- Job: hangs a microplate tray between two fixed pins in a centrifuge rotor and swings out 90° at speed.
- Datum: the pin axis, and the midplane halfway between the pins.
- Pins: 9.42 mm journals, tips 67.7 mm from the midplane; 13 mm collars facing inward at 74.5 mm.
- Tray: 128 mm long, 94 wide, underside 29 mm below the axis, lower ends bevelled 2 mm. Two M4 screws, 44 mm either side of the midplane, reach 8.4 mm below it.
- Plate: 127.76 ± 0.5 mm long, standing 25 mm below the axis; this part locates its length.
- Must lift straight up off the pins by hand.
- Room: 57 mm from the axis all round.
- Load at 3,000 rpm: 4.4 kN from tray and plate, plus its own pull of about 11 N per gram; overspeed adds 44%.
- Washed, autoclaved; pins greased.
- 800 a year.

The pull seats the grooves' closed ends on the pins, so the grooves can open downward, and the cradle lifts off without a tool. Their mouths flare at 30° to find the pins.

I mill a U from a 7075-T6 block, cutting the outside and the grooves while it is still solid. The floor is 52 mm wide and 9 deep over its middle 90 mm, then thins toward the cheeks, where bending falls. The middle sees about 170 MPa as a plain beam.

The cheeks are 8 mm thick. The grooves are 6.5 mm deep and 9.5 wide; a 30 µm hard coat resists wear and narrows them to 9.47. Ledges 128.5 mm apart locate the plate. Above them the gap widens to 132, so the cheeks can flex inward. The bed falls 0.2 mm at its ends to spare the tray's corners when the floor sags. Each cheek edge also has a small countersunk hole.

The part in CadQuery (millimetres):

```python
"""Cradle."""

from math import asin, cos, radians, sin, sqrt, tan
import cadquery as cq

R_MAX = 110                    # spin axis to the tray floor, swung out
PIVOT_R = 85
FLOOR_Z = PIVOT_R - R_MAX      # heights count from the pin axis
CHAMFER, EDGE_BREAK = 0.5, 0.3
JOURNAL_D = 9.42
NEST_L = 128.5
LEDGE_H = 4
RAMP_ANGLE = 30
TRAY_T = 4
SCREW_Y = 44
SCREW_D = 4
BED_Z = FLOOR_Z - TRAY_T
CRADLE_L, CRADLE_W = 148, 52
CRADLE_T, BELLY_L = 9, 90
BASE_Z = BED_Z - CRADLE_T
CHEEK_Z, CHEEK_GAP = 15, 132                   # the gap leaves the cheeks room to flex inward at speed
RAMP_Z = FLOOR_Z + LEDGE_H + (CHEEK_GAP - NEST_L) / 2 / tan(radians(RAMP_ANGLE))
HEEL_Z, HEEL_R, TOE_Z = -11, 60, -34           # the cheeks curve in below, to clear the centrifuge's chamber wall when swung out
BED_L, EASE_L, EASE = 90, 9, 0.2               # the bed's ends fall away, so the sagging floor spares the tray's corners
ROOT_R = 2
GROOVE_W, GROOVE_DEPTH = 9.5, 6.5              # milled to JS9; hard anodising narrows it by 0.03
SEAT_Z = (JOURNAL_D - GROOVE_W) / 2            # the groove's round end lies on the journal
MOUTH_Z, MOUTH_R = -29.5, 1                    # below this the groove's floor and flanks flare, to find the pin
EDGE_HOLE_D, EDGE_SINK_D, EDGE_HOLE_Y, EDGE_HOLE_Z = 4, 5.5, 70, 3
EDGE_HOLE_DEPTH = 5


def cradle_blank():
    """The cradle's outside, seen level and square to the pin axis, extruded to its width."""
    side = CRADLE_L / 2
    toe = (side - HEEL_R + sqrt(HEEL_R**2 - (HEEL_Z - TOE_Z) ** 2), TOE_Z)
    half_angle = asin((HEEL_Z - TOE_Z) / HEEL_R) / 2
    middle = (side - HEEL_R + HEEL_R * cos(half_angle), HEEL_Z - HEEL_R * sin(half_angle))
    return (
        cq.Workplane("YZ")
        .moveTo(0, CHEEK_Z)
        .lineTo(side, CHEEK_Z)
        .lineTo(side, HEEL_Z)
        .threePointArc(middle, toe)
        .lineTo(BELLY_L / 2, BASE_Z)
        .lineTo(0, BASE_Z)
        .close()
        .extrude(CRADLE_W / 2, both=True)
        .mirror("XZ", union=True)
    )


cradle = cradle_blank().faces("<X or >X").edges().chamfer(CHAMFER)

inside = (
    cq.Workplane("YZ")
    .moveTo(0, BED_Z)
    .lineTo(BED_L / 2, BED_Z)
    .lineTo(BED_L / 2 + EASE_L, BED_Z - EASE)
    .lineTo(NEST_L / 2 - ROOT_R, BED_Z - EASE)
    .tangentArcPoint((ROOT_R, ROOT_R))
    .lineTo(NEST_L / 2, FLOOR_Z + LEDGE_H)
    .lineTo(CHEEK_GAP / 2, RAMP_Z)
    .lineTo(CHEEK_GAP / 2, CHEEK_Z)
    .lineTo(0, CHEEK_Z)
    .close()
    .extrude(CRADLE_W, both=True)
    .mirror("XZ", union=True)
)
cradle = cradle.cut(inside).edges("|X and >Z").chamfer(CHAMFER)

# pin grooves, open downward so that the carrier lifts off
mouth_h = MOUTH_Z - BASE_Z
flare = mouth_h * tan(radians(RAMP_ANGLE))
mouth_top = cq.Sketch().rect(GROOVE_W, 2 * GROOVE_DEPTH).vertices().fillet(MOUTH_R)
mouth_base = (
    cq.Sketch()
    .rect(GROOVE_W + 2 * flare, 2 * (GROOVE_DEPTH + flare))
    .vertices()
    .fillet(MOUTH_R + flare)
)
for side in 1, -1:
    cheek = cq.Plane((0, side * CRADLE_L / 2, SEAT_Z), (0, 0, 1), (0, side, 0))
    groove = (
        cq.Workplane(cheek)
        .pushPoints([(BASE_Z, 0)])
        .slot2D(-2 * BASE_Z + GROOVE_W, GROOVE_W)
        .extrude(-GROOVE_DEPTH)
    )
    cradle = (
        cradle.cut(groove)
        .copyWorkplane(cq.Workplane(cheek))
        .pushPoints([(0, 0)])
        .cskHole(GROOVE_W / 2, GROOVE_W + 2 * EDGE_BREAK, 90, GROOVE_DEPTH)
    )
    mouth = (
        cq.Workplane("XY", origin=(0, side * CRADLE_L / 2, MOUTH_Z))
        .placeSketch(mouth_top, mouth_base.moved(cq.Location(cq.Vector(0, 0, -mouth_h))))
        .loft()
    )
    edge = cq.Plane((side * CRADLE_W / 2, 0, EDGE_HOLE_Z), (0, 1, 0), (side, 0, 0))
    cradle = (
        cradle.cut(mouth)
        .copyWorkplane(cq.Workplane(edge))
        .pushPoints([(-EDGE_HOLE_Y, 0), (EDGE_HOLE_Y, 0)])
        .cskHole(EDGE_HOLE_D, EDGE_SINK_D, 90, EDGE_HOLE_DEPTH)
    )

cradle = (
    cradle.copyWorkplane(cq.Workplane("XY", origin=(0, 0, BED_Z)))
    .pushPoints([(0, SCREW_Y), (0, -SCREW_Y)])
    .hole(SCREW_D)
)

result = cradle
```
